- Core of a micro servo's case; 4,000 a year. Datum: servo's bottom centre, z up, mm.
- Lower case meets it at z 8.4 (inside 21.6×10.5), cover at z 19.3 (recess 21.98×10.88, 0.7 deep). Both are 23.2×12.1, R1.
- M1.4 screws at x ±10.45, y ±4.9 enter 2.3 from below, 2.5 from above.
- Motor: x 5.15, can Ø12.0, face z 18.2, boss Ø3.5×1, pinion Ø2.92 to z 21.0.
- Pin A: Ø1.2, x 0, foot z 18.5; Ø8.5 wheel at z 20.15–20.85.
- Pin B: Ø1.0, x 5.7, foot z 21.5; gear's shim at z 22.7, Ø5.6 hollow around.
- Output bearing: Ø5×2.5, x −5.8, top z 19.9. Sensor 8×8, corners R1.7, beneath, z 13.7–16.9.
- Grommet flange 6.4×4×1.5 inside the −x wall, z 7.4.
- Cover holds the tops of both pins, from z 25.25 up.
- Stall loads: pin A 150 N, bearing 70 N.

Press seats for 1 mm pins and a 12 mm motor in a 12.1 mm body call for metal, so I mill it from 6061-T6. The rooms and motor seat are cut from below. Bearing seat and pin holes then follow from above in one holding, which keeps the gear centres true.

A 12.06 bore leaves almost no side wall, so it opens into a 3.5 mm window on each side. A 3.51 seat takes the motor's boss and places its pinion.

Pin B stands 0.55 from the motor's axis, above the pinion. A Ø5.2 bridge carries it over a Ø3.3 pinion room and is cut back at 4.55 from pin A, which clears the Ø8.5 wheel by 0.3. A low riser lengthens pin A's seat. Both pins are pressed 0.01 tight, with vents below.

The top lip is scalloped round the screws. Two tongues below locate the lower case with 0.08 play a side.

CAD program (CadQuery, mm):

```python
"""Middle case."""

from math import radians, tan
import cadquery as cq

CASE_L, CASE_W, CASE_R = 23.2, 12.1, 1.0
SEAM_Z = 8.4
SHOULDER_Z = 19.3
DECK_Z = 19.9
OUTPUT_X, PIN_A_X, PIN_B_X, MOTOR_X = -5.8, 0.0, 5.7, 5.15
LIP_L = 21.9
LIP_W = 10.8
LIP_SCALLOP_R = 1.6
LIP_CORNER_R = 0.6
WINDOW_W, WINDOW_Z0, WINDOW_Z1 = 3.5, 3.2, 18.2
LEAD_IN, LEAD_ANGLE = 0.3, 30
FLARE = LEAD_IN * tan(radians(LEAD_ANGLE))  # by which the lead-in cone widens the radius of a round seat
SCREW_X, SCREW_Y = 10.45, 4.9
SCREW_D = 1.4
SCREW_PITCH = 0.3
THREAD_L = 3.4
CORNERS = [(sx * SCREW_X, sy * SCREW_Y) for sx, sy in ((-1, -1), (1, -1), (1, 1), (-1, 1))]
WALL_T = 0.8
BAY_L, BAY_W = CASE_L - 2 * WALL_T, CASE_W - 2 * WALL_T
MOTOR_BORE_D = 12.06  # leaves a bonding gap round the can
PILOT_PLAY, PILOT_L = 0.01, 1.4  # the reamed seat of the motor's front boss, which sets the first mesh
ROOM_W, ROOM_R = 9.4, 3.2  # wiring room
TONGUE_X, TONGUE_L, TONGUE_H, TONGUE_PLAY = -4.0, 5.0, 0.9, 0.08  # register in the bottom case
POT_POCKET, POT_POCKET_R, POT_Z0, POT_Z1 = 8.1, 1.6, 13.7, 16.9
TAIL_HOLE_D = 3.8  # clears the lower bearing's inner ring
RISER_D, RISER_Z = 2.4, 20.05  # lifts pin A's wheel off the deck and lengthens the pin's seat
BRIDGE_D, BRIDGE_Z, BRIDGE_CLEAR_R, BRIDGE_TIP_R = 5.2, 22.7, 4.55, 0.3  # carries pin B over the motor pinion
PINION_ROOM_D, PINION_ROOM_Z = 3.3, 21.15
LOWER_D, LOWER_W = 5.0, 2.5  # MR52ZZ
PIN_A, PIN_B = (1.2, 8.0, 18.5), (1.0, 5.0, 21.5)  # diameter, length, z
PINS = [(PIN_A_X, PIN_A), (PIN_B_X, PIN_B)]
PIN_SEATS_Z = [RISER_Z, BRIDGE_Z]
PIN_GRIP = 0.01
PIN_VENT_D = 0.6  # through the floor of each seat
LOWER_GRIP = 0.006
MOTOR_BOSS_D = 3.5
NOTCH_H = 2.0
LEAD_Z = SEAM_Z - NOTCH_H / 2
BARB_ROOM_L, BARB_ROOM_W, BARB_ROOM_R, BARB_ROOM_H = 2.4, 6.6, 0.55, 4.3  # room of the grommet's inner flange, across the seam


def level(z, x=0.0):
    return cq.Workplane("XY", origin=(x, 0, z))


def rounded(length, width, radius, x=0.0):
    return cq.Sketch().push([(x, 0)]).rect(length, width).reset().vertices().fillet(radius).reset()


def case_outline():
    return rounded(CASE_L, CASE_W, CASE_R)


def room_outline():
    """From the cable end into the motor's bore."""
    return rounded(MOTOR_X + BAY_L / 2, ROOM_W, ROOM_R, (MOTOR_X - BAY_L / 2) / 2)


def pot_pocket_outline():
    return rounded(POT_POCKET, POT_POCKET, POT_POCKET_R, OUTPUT_X)


def barb_room_outline():
    return rounded(BARB_ROOM_L, BARB_ROOM_W, BARB_ROOM_R, (BARB_ROOM_L - BAY_L) / 2)


def lip_outline():
    """The deck's edge, scalloped round the screws."""
    # each circle starts outside the deck, so that its scallop is a single arc
    scallops = [cq.Location((x, y, 0), (0, 0, 1), 0 if x > 0 else 180) for x, y in CORNERS]
    return (
        cq.Sketch()
        .rect(LIP_L, LIP_W)
        .push(scallops)
        .circle(LIP_SCALLOP_R, mode="s")
        .reset()
        .vertices()
        .fillet(LIP_CORNER_R)
        .reset()
    )


def lead_in(d, x, z, way):
    """The cone at the mouth of a round seat that runs from height z up (1) or down (-1)."""
    return cq.Solid.makeCone(
        d / 2 + FLARE, d / 2 - FLARE, 2 * LEAD_IN, cq.Vector(x, 0, z), cq.Vector(0, 0, way)
    )


def bridge():
    """Round inside the hollow of pin B's gear, cut back where pin A's wheel passes."""
    wheel_room = (
        level(DECK_Z, PIN_A_X)
        .circle(BRIDGE_CLEAR_R)
        .extrude(BRIDGE_Z - DECK_Z)
        .rotate((PIN_A_X, 0, 0), (PIN_A_X, 0, 1), 180)  # keeps the cylinder's seam off the post
    )
    return (
        level(DECK_Z, PIN_B_X)
        .circle(BRIDGE_D / 2)
        .extrude(BRIDGE_Z - DECK_Z)
        .cut(wheel_room)
        .edges("|Z and (not >X)")
        .fillet(BRIDGE_TIP_R)
    )


def seam_cuts():
    """What the bottom and middle cases share across their seam: the motor's bore, its two windows and the room of the grommet's inner flange."""
    bore = level(WINDOW_Z0, MOTOR_X).circle(MOTOR_BORE_D / 2).extrude(WINDOW_Z1 - WINDOW_Z0)
    windows = level(WINDOW_Z0, MOTOR_X).rect(WINDOW_W, 2 * CASE_W).extrude(WINDOW_Z1 - WINDOW_Z0)
    barb_room = level(LEAD_Z - BARB_ROOM_H / 2).placeSketch(barb_room_outline()).extrude(BARB_ROOM_H)
    return bore.union(windows).union(barb_room)


lip = (
    level(SHOULDER_Z)
    .placeSketch(lip_outline())
    .extrude(DECK_Z - SHOULDER_Z)
    .faces(">Z")
    .edges()
    .chamfer(LEAD_IN)
)
riser = level(DECK_Z, PIN_A_X).circle(RISER_D / 2).extrude(RISER_Z - DECK_Z)
# the wiring room leaves a tongue of it on each side
tongue = level(SEAM_Z - TONGUE_H, TONGUE_X).rect(TONGUE_L, BAY_W - 2 * TONGUE_PLAY).extrude(TONGUE_H)

case = (
    level(SEAM_Z)
    .placeSketch(case_outline())
    .extrude(SHOULDER_Z - SEAM_Z)
    .union(lip)
    .union(bridge())
    .union(riser)
    .union(tongue)
    .cut(level(0).placeSketch(room_outline()).extrude(POT_Z0))
    .cut(level(0).placeSketch(pot_pocket_outline()).extrude(POT_Z1))
)

# mouth of the pot's pocket
reach = POT_POCKET / 2 + 0.1
case = case.edges(
    cq.selectors.BoxSelector(
        (OUTPUT_X - reach, -reach, POT_Z0 - 0.1),
        (OUTPUT_X + reach, reach, POT_Z0 + 0.1),
        boundingbox=True,
    )
).chamfer(LEAD_IN)

case = (
    case.cut(seam_cuts())
    .cut(level(0, MOTOR_X).circle((MOTOR_BOSS_D + PILOT_PLAY) / 2).extrude(WINDOW_Z1 + PILOT_L))
    .cut(level(0, MOTOR_X).circle(PINION_ROOM_D / 2).extrude(PINION_ROOM_Z))
    .cut(level(DECK_Z - LOWER_W, OUTPUT_X).circle((LOWER_D - LOWER_GRIP) / 2).extrude(LOWER_W))
    .cut(level(0, OUTPUT_X).circle(TAIL_HOLE_D / 2).extrude(DECK_Z))
)

for (x, (d, length, z)), top in zip(PINS, PIN_SEATS_Z):
    case = (
        case.cut(level(z, x).circle((d - PIN_GRIP) / 2).extrude(length))
        .cut(level(z - 1, x).circle(PIN_VENT_D / 2).extrude(2))
        .cut(lead_in(d - PIN_GRIP, x, top, -1))
    )

case = (
    case.cut(lead_in(MOTOR_BORE_D, MOTOR_X, SEAM_Z, 1))
    .cut(lead_in(MOTOR_BOSS_D + PILOT_PLAY, MOTOR_X, WINDOW_Z1, 1))
    .cut(lead_in(LOWER_D - LOWER_GRIP, OUTPUT_X, DECK_Z, -1))
)

# M1.4, tapped from both ends
case = case.cut(level(0).pushPoints(CORNERS).circle((SCREW_D - SCREW_PITCH) / 2).extrude(DECK_Z))
for z in (SEAM_Z, SHOULDER_Z - THREAD_L):
    case = case.cut(level(z).pushPoints(CORNERS).circle(SCREW_D / 2).extrude(THREAD_L))

result = case
```
